- Insert for a moulded nylon fork that snaps round a tool holder's flange. X = 0 is the fork's back, Z = 0 its underside.
- Bar below, ending at X 30: two M6 threads at X 8.5, Y ±21. The screws must clamp no nylon, and their 6 mm high heads must stay under the fork's top at Z 13.
- Holder: 50 mm flange centred on X 86. Leave at least 1.5 mm for nylon round it.
- Each arm springs 1 mm sideways at X 92, some 42,000 times, and carries 10 N downwards at X 86.
- The nylon must not slide off the insert. Room for the insert: X 107, Y ±36.
- The shop's suppliers can't cut slender strips more than 8 mm thick.
- Dusty workshop air; 3,600 a year.

Each arm must be soft sideways and stiff downwards, so it gets a leaf on edge, 3.3 mm wide and 8 mm high. Sprung 1 mm, the steel takes about 39 N, and its root sees 39 × 74 / 14.5 = 200 MPa, well below C45's yield. Life still needs a test. Under 10 N, 56 mm beyond the bar's edge, it droops 10 × 56³ / (3 × 210,000 × 141) = 0.02 mm.

The outline is laser cut from 8 mm C45, then tumbled and zinc plated. A yoke joins two eyes, which lie flat on the bar. Their 11 mm counterbores leave a 4 mm floor, so the screws clamp steel to the bar and the heads end at Z 10.

Wider jaws at the leaves' ends back the seat and noses. Cross holes of 3 mm through the jaws and the yoke fill with nylon and lock it on. Inside corners are rounded in the yoke and at the leaves' roots. Those behind the eyes' side ears and where the leaves run into the jaws stay sharp. The worst of them, at X 71, sees 39 × 21 / 14.5 = 56 MPa before its own notch effect, so the life test must watch it too.

The model, in FreeCAD:

```python
"""Fork core."""

import math

import FreeCAD as App
import Part
from FreeCAD import Vector

M6_CBORE = 11
BAR_FRONT = 30
FORK_L = 107.5
FORK_ROOT_W = 60
FORK_CORNER = 5
FORK_ARM = [(FORK_L, 29), (97, 37), (77, 38.5)]
FORK_SCREW_X = 8.5
FORK_SCREW_PITCH = 42
CORE_T = 8
EAR_BACK, EAR_FRONT, EAR_PROUD = 7.5, 18.5, 0.2
CORE_BACK, YOKE_FRONT, EYE_INNER, EYE_OUTER, CORE_CORNER, CORE_R = 2, 6, 13, 27.5, 3.5, 2
LEAF, LEAF_W, LEAF_R = [(16, 20), (40, 22), (80, 31), (92, 30.5)], 3.3, 40  # springs aside with its arm, and carries the tool on edge
CORE_JAW = [(68, 29), (75, 25), (85, 27), (93, 26), (107, 27.5), (96.5, 34.5), (90, 34.5), (86, 31)]  # backs the seat and the nose
CORE_HOLE, CORE_FLOOR = 6.2, 4
KEY_D, KEY_X = 3, 93  # cross holes in the yoke and the jaws, which the nylon fills
FORK_SEATS = [(FORK_SCREW_X, side * FORK_SCREW_PITCH / 2) for side in (-1, 1)]


def both_sides(points):
    """A closed outline from its half at +Y, given from front to back."""
    return [*points, *[(x, -y) for x, y in points[::-1]]]


def plate(points):
    """A polygon, as thick as the core."""
    corners = [Vector(x, y, 0) for x, y in points]
    return Part.Face(Part.makePolygon(corners + corners[:1])).extrude(Vector(0, 0, CORE_T))


def upright_edges(shape):
    return [e for e in shape.Edges
            if len(e.Vertexes) == 2 and abs(e.Vertexes[0].Z - e.Vertexes[1].Z) > CORE_T / 2]


def leaf_side(offset):
    """The leaf's centre line with its bends, moved aside by offset: its edges and its two ends."""
    points = [Vector(x, y, 0) for x, y in LEAF]
    along = [(b - a).normalize() for a, b in zip(points, points[1:])]
    aside = [Vector(-d.y, d.x, 0) for d in along]
    first = last = points[0] + aside[0] * offset
    edges = []
    for i, corner in enumerate(points[1:-1]):
        half = along[i].getAngle(along[i + 1]) / 2
        reach = LEAF_R * math.tan(half)
        inward = (along[i + 1] - along[i]).normalize()
        normal = (aside[i] + aside[i + 1]).normalize()
        start = corner - along[i] * reach + aside[i] * offset
        middle = corner + inward * (LEAF_R * (1 / math.cos(half) - 1)) + normal * offset
        end = corner + along[i + 1] * reach + aside[i + 1] * offset
        edges += [Part.makeLine(last, start), Part.Arc(start, middle, end).toShape()]
        last = end
    tip = points[-1] + aside[-1] * offset
    edges.append(Part.makeLine(last, tip))
    return edges, first, tip


def leaf_plate():
    """The leaf, whose square ends lie inside the yoke and the jaw."""
    left, left_root, left_tip = leaf_side(LEAF_W / 2)
    right, right_root, right_tip = leaf_side(-LEAF_W / 2)
    outline = [*left, Part.makeLine(left_tip, right_tip), *right[::-1], Part.makeLine(right_root, left_root)]
    return Part.Face(Part.Wire(outline)).extrude(Vector(0, 0, CORE_T))


def core_plate():
    flare = (FORK_ARM[-1][1] - FORK_ROOT_W / 2) / (FORK_ARM[-1][0] - FORK_CORNER)
    ear = [(x, FORK_ROOT_W / 2 + flare * (x - FORK_CORNER) + EAR_PROUD) for x in (EAR_FRONT, EAR_BACK)]
    back = [(EAR_BACK, EYE_OUTER), (CORE_BACK + CORE_CORNER, EYE_OUTER), (CORE_BACK, EYE_OUTER - CORE_CORNER)]
    jaw = plate(CORE_JAW)
    jaw = jaw.makeFillet(CORE_R / 2, [e for e in upright_edges(jaw) if e.CenterOfMass.x > CORE_JAW[0][0] + 1])
    arm = jaw.fuse(leaf_plate()).removeSplitter()
    yoke = plate(both_sides([(YOKE_FRONT, EYE_INNER), (EAR_FRONT, EYE_INNER), *ear, *back]))
    plan = yoke.multiFuse([arm, arm.mirror(Vector(0, 0, 0), Vector(0, 1, 0))]).removeSplitter()
    inner = [e for e in upright_edges(plan)
             if CORE_BACK + 1 < e.CenterOfMass.x < BAR_FRONT and abs(e.CenterOfMass.y) < EYE_OUTER - 1]
    return plan.makeFillet(CORE_R, inner)


def core_blank():
    """The core as the nylon meets it."""
    jaw_key = Part.makeCylinder(KEY_D / 2, 2 * FORK_ROOT_W, Vector(KEY_X, -FORK_ROOT_W, CORE_T / 2), Vector(0, 1, 0))
    yoke_key = Part.makeCylinder(KEY_D / 2, FORK_L, Vector(-1, 0, CORE_T / 2), Vector(1, 0, 0))
    return core_plate().cut(jaw_key).cut(yoke_key)


core = core_blank()
for x, y in FORK_SEATS:
    core = core.cut(Part.makeCylinder(CORE_HOLE / 2, CORE_T + 2, Vector(x, y, -1)))
    core = core.cut(Part.makeCylinder(M6_CBORE / 2, CORE_T, Vector(x, y, CORE_FLOOR)))

result = core
Part.show(result)
```
